In a small oil-filled shock absorber for a model car, this rod joins the upper spring seat to the piston and slides 8 mm through two O-rings of 2 mm bore and a guide bored 2.1 mm. Take the piston's upper face as datum. The spring seat's M2 thread takes the rod's top 3 mm, which ends 16.6 mm above. Below the datum come a piston 1.2 mm thick, bored 1.45 mm, and its nut, inside a cylinder of 3.8 mm bore; nothing may reach more than 3 mm below the datum. The O-rings are fitted from the piston's end and must not be cut. If a wheel is held while the servo lifts it, the rod is pulled with 123 N. Make 1,000 a year.

The seals decide the surface and the material: ground 303 stainless bar of 2 mm, polished, which does not rust where the oil film wipes off. It is cut to length and turned and threaded at both ends.

The top has 3 mm of M2 thread. The piston's end steps down to 1.4 mm, which does two jobs. The thread passes the 2 mm O-rings without touching them, and an M1.4 nut, 3 mm across flats, fits inside the 3.8 mm bore. An M2 nut of 4 mm would not.

The step gives the piston a square shoulder, with a slight lead on its edge for the seals. The tail is 2.8 mm long: 1.2 mm for the piston, 1.2 mm for the nut and 0.4 mm over. The M1.4 thread is the weakest section. With 0.983 mm² it sees 123 / 0.983 = 125 MPa, below the 190 MPa that soft 303 bar yields at.

CAD program (CadQuery, mm):

```python
"""Shock rod. Origin on the shoulder that the piston meets. The seals go on from this end, whose thread is smaller than their bore."""

import cadquery as cq

LEAD_IN = 0.3
SHORT_SHANK = 7.5
STROKE = 8
COLLAR_THICK = 2.5
SPRING_FITTED = 18.5
BUMPER_CORD = 2
BUMPER_SQUEEZE = 0.8
ROD_D = 2
ROD_THREAD, ROD_END_D, ROD_TAIL = 3, 1.4, 2.8  # the corners of the piston's nut stay clear of the bore
GLAND_RISE = 5
GLAND_LIP = 1
SEAL_ROOM = 1.2
GUIDE_THICK = 1
SPRING_TOP = SHORT_SHANK + COLLAR_THICK
SPRING_FOOT = SPRING_TOP + SPRING_FITTED
GLAND_TOP = SPRING_FOOT - GLAND_RISE
COLLAR_LENGTH = GLAND_TOP - STROKE - BUMPER_CORD + BUMPER_SQUEEZE - SHORT_SHANK
GUIDE_TOP = GLAND_TOP + GLAND_LIP + 2 * SEAL_ROOM
BODY_TOP = GUIDE_TOP + GUIDE_THICK
ROD_TOP = SHORT_SHANK + COLLAR_LENGTH - ROD_THREAD
ROD_LENGTH = BODY_TOP - ROD_TOP


def turned(corners):
    """The half section (radius, z) of a turned piece."""
    return cq.Workplane("XZ").polyline(corners).close()


ROD_HEAD = [(0, ROD_LENGTH), (ROD_D / 2 - LEAD_IN, ROD_LENGTH), (ROD_D / 2, ROD_LENGTH - LEAD_IN)]
ROD_FOOT = [(ROD_D / 2, 0.2), (ROD_D / 2 - 0.05, 0), (ROD_END_D / 2, 0), (ROD_END_D / 2, 0.25 - ROD_TAIL), (ROD_END_D / 2 - 0.25, -ROD_TAIL), (0, -ROD_TAIL)]

rod = turned([*ROD_HEAD, *ROD_FOOT]).revolve(360, (0, 0, 0), (0, 1, 0))

result = rod
```
